Laminate bars on a drone's camera mount are clamped by M4 screws, and this part goes under each screw head.

- The screw has a low head, 7 mm across and 2.8 mm high, and is tightened to about 1,250 N.
- The bar is 14.5 mm wide and 4 mm thick. At two of the six places it has a slot under the screw, 4.2 mm wide and chamfered to 5 mm at the face. Pressure on the laminate should stay below 40 MPa.
- At those two places the screw is 10 mm long. It passes the bar and enters a 4 mm link, with the camera directly behind. The tip must stop at least 0.5 mm short of the camera, yet use most of the link's thread.
- The same part serves the four pivots, where the bar has a round hole.
- Outdoor use. Total need: 1,200 a year.

The slot decides the diameter. A bare 7 mm head touches only 6.7 mm² beside the chamfered slot, which means about 185 MPa at 1,250 N. A 12 mm base touches 55 mm² and brings this down to 23 MPa. It also stays inside the 14.5 mm bar.

The floor under the head is 2.8 mm thick. With the bar's 4 mm, the 10 mm screw reaches 3.2 mm into the link and ends 0.8 mm before the camera.

Above the floor, a 7.2 mm counterbore surrounds the head and leaves 0.6 mm of it showing. The outside has a 1 mm rim and then narrows to 8.6 mm at a height of 5 mm, which saves weight and leaves a 0.7 mm wall.

Everything is round about one axis, so it is turned, drilled and counterbored in one chucking. 7075-T6 is light, and black anodising protects it.

The part in OpenSCAD (millimetres):

```openscad
// Cone washer.

$fn = 96;

M4_CLEAR = 4.2;
CONE_D = 12;
CONE_TOP_D = 8.6;
CONE_H = 5;
CONE_RIM = 1;
CONE_BORE = 7.2;
CONE_FLOOR = 2.8;  // under a DIN 6912 head: the clamp screw ends 0.8 short of the camera, more than screw and sheets vary

profile = [
    [M4_CLEAR / 2, 0],
    [CONE_D / 2, 0],
    [CONE_D / 2, CONE_RIM],
    [CONE_TOP_D / 2, CONE_H],
    [CONE_BORE / 2, CONE_H],
    [CONE_BORE / 2, CONE_FLOOR],
    [M4_CLEAR / 2, CONE_FLOOR]
];

rotate_extrude()
    polygon(profile);
```
